A toy robot's sole stays flat because a link runs parallel to its leg. Please design that link. Datum: the lower pivot's axis, at a plane 0.1 mm inboard of the gearbox's side; x outward, z up.

The lower pivot is a 3 mm peg on the gearbox, with a shoe boss facing it at x -2.2. The upper pivot is a 3 mm steel pin at z 71, ending at x 6.8. Round its end, a slot 6 mm wide in the thigh begins at x 5.8; the link must rest in this slot until the pin is pushed in from inboard.

The gearbox fills the space outboard of x 0.1 up to z 34. Above z 58 the thigh's inner wall stands at about x -3.2.

The link swings ±10°. A spring keeps it lightly pressed, and a twisted foot pushes it with up to 45 N. Play must not let the robot's body rock. 400,000 a year.

The case that matters is compression. A straight acetal strut 4.2 × 3.2 mm and 71 mm long, with a modulus of 2,700 MPa, buckles at π² × 2,700 × 11.5 / 71² = 61 N, against the 45 N asked. The step described below lowers that, so the link needs a test.

Beside the gearbox the bar lies inboard of the datum plane. Up in the thigh that position would touch the wall, so between z 37 and 51 it steps outward by its own thickness. The lower eye is thinned to 2 mm to fit under the shoe's boss.

The upper eye grows into a sleeve that reaches x 8.6. It runs on the pin and enters the thigh's slot by 2.8 mm, which holds the link in place before the pin arrives. A 0.6 mm lead-in guides the pin.

Both bores have 0.15 mm of play, and the eyes are 71.15 mm apart. Under the spring's push, the working length is then 71 mm. Injection moulding gives the stepped shape in one piece.

The model, in build123d:

```python
"""Leg link, drawn from the brief's datum with Y up (the brief's z) and Z outward (its x). A strut: its eyes are further apart than its pins by their play, since the ankle spring keeps it pressed."""

import math
from build123d import *

UP = Vector(0, 0, 1)
PLAY = 0.15
LEAD_IN = 0.4  # a lead-in's size where none is given; both eyes give their own
HIP_Z = 96
ANKLE_Z = 25
LINK_PEG_D = 3
CROSS_PIN_D = 3
LINK_T = 2
EYE_D = 5.4
STRUT_T = 3.2
STRUT_W = 4.2
STRUT_SLEEVE = 8.6
STRUT_CRANK = (37, 51)  # between these it steps outward, over the gearbox


def tan(degrees):
    return math.tan(math.radians(degrees))


def spot(pull, u, v, w=0):
    """The point w along the pull from (u, v) on the plane through the origin."""
    return (Vector(u, 0, v) if pull.Y else Vector(0, u, v) if pull.X else Vector(u, v, 0)) + pull * w


def rod(pull, u, v, d, start, end, draft=0.0):
    """A pin, boss or hole along the pull, d across at its start, widening by draft."""
    plane, length = Plane(spot(pull, u, v, start), z_dir=pull * math.copysign(1, end - start)), abs(end - start)
    return Solid.make_cone(d / 2, d / 2 + length * tan(draft), length, plane) if draft else Solid.make_cylinder(d / 2, length, plane)


def mouth(pull, u, v, d, at, into, size=LEAD_IN):
    """The lead-in of a hole of the diameter d, which starts at that depth and goes on into (1 or -1) the piece."""
    return rod(pull, u, v, d - 0.2, at + into * (size + 0.1), at - into * 0.05, 45)


length, t, (low, high) = HIP_Z - ANKLE_Z + PLAY, STRUT_T, STRUT_CRANK
with BuildPart() as bar:
    with BuildSketch():
        Rectangle(STRUT_W, length, align=(Align.CENTER, Align.MIN))
        with Locations((0, 0), (0, length)):
            Circle(EYE_D / 2)
        fillet([v for v in vertices() if 0.5 < v.Y < length - 0.5], 3)
    extrude(amount=t + 0.1, both=True, taper=0.6)
    with BuildSketch(Plane.YZ):
        Polygon((-4, 0), (-4, -LINK_T), (3.2, -LINK_T), (6, -t), (low, -t), (high, 0), (length + 4, 0), (length + 4, t), (high - 2, t), (low - 2, 0), align=None)
    extrude(amount=EYE_D, both=True, mode=Mode.INTERSECT)
    add(rod(UP, 0, length, EYE_D - 0.2, STRUT_SLEEVE, 1, 0.55))
    add([rod(UP, 0, y, d + PLAY, -t, STRUT_SLEEVE + 1) for y, d in ((0, LINK_PEG_D), (length, CROSS_PIN_D))], mode=Mode.SUBTRACT)
    add([mouth(UP, 0, 0, LINK_PEG_D + PLAY, 0, -1, 0.3), mouth(UP, 0, length, CROSS_PIN_D + PLAY, 0, 1, 0.6)], mode=Mode.SUBTRACT)

result = bar.part
```
